A drone dock's cover is a ball of two plastic half shells. Each half is stiffened along its open edge by two flat aluminium arches, 4 mm thick, which alone bend sideways too easily.

- Job: tie the two arches together into one stiff edge. 240 a year.
- Datum: the ball's centre; distances are measured back from the plane where the halves meet.
- Front arch: inner radius 518 mm, 22 to 26 mm deep radially, from 7 to 11 mm back.
- Rear arch: inner radius 520 mm, about 16 mm deep radially, from 56 to 60 mm back.
- Both are cut off level, 205 mm below the centre.
- The half shell weighs 11 kg, and a 10 m/s wind pushes it with about 80 N.
- The parked drone needs a clear radius of 500 mm, with nothing for a rotor to catch on.
- Rain that gets in must run out.

Struts between the arches would tie them only here and there, and leave edges toward the rotors. A continuous strip does both jobs: it holds the arches 49 mm apart, centre to centre, and gives the drone a smooth wall at radius 518.

The gain is large. Separately the arches have a sideways second moment of about 210 mm⁴. Joined, they have about 90,000 mm⁴, and about 114,000 mm⁴ with the strip itself, less what stitched welds lose.

The strip is 5052 like its neighbours, so it welds to them. It is cut flat, 2 mm thick and 49 mm wide, then rolled through 226 degrees. The front edge butts on the front arch. The rear arch stands on the strip's outside, which is why its radius is 2 mm larger. The strip ends with the arches and has no end caps, so water drains at both feet.

The model, in build123d:

```python
"""Rim lining."""

from functools import cache
from build123d import *

RIM_FROM = 7
RIM_T = 4
RIM_R = 518
BAND_FROM, BAND_T, LINING_T, LINING_ARC = 56, 4, 2, 226


@cache
def make_rim_lining():
    """A rolled strip that closes rim (the front arch) and band (the rear arch) into one smooth channel; its ends stay open, and drain.
    The z axis runs back through the ball's centre, and y is up; z = 0 is the strip's front edge, 11 mm back from the plane where the halves meet."""
    with BuildPart() as lining:
        with BuildSketch(Plane.XZ.rotated((0, 0, 90 - LINING_ARC / 2))):
            with Locations((RIM_R, 0)):
                Rectangle(LINING_T, BAND_FROM + BAND_T - RIM_FROM - RIM_T, align=(Align.MIN, Align.MIN))
        revolve(axis=Axis.Z, revolution_arc=LINING_ARC)
    return lining.part


result = make_rim_lining()
```
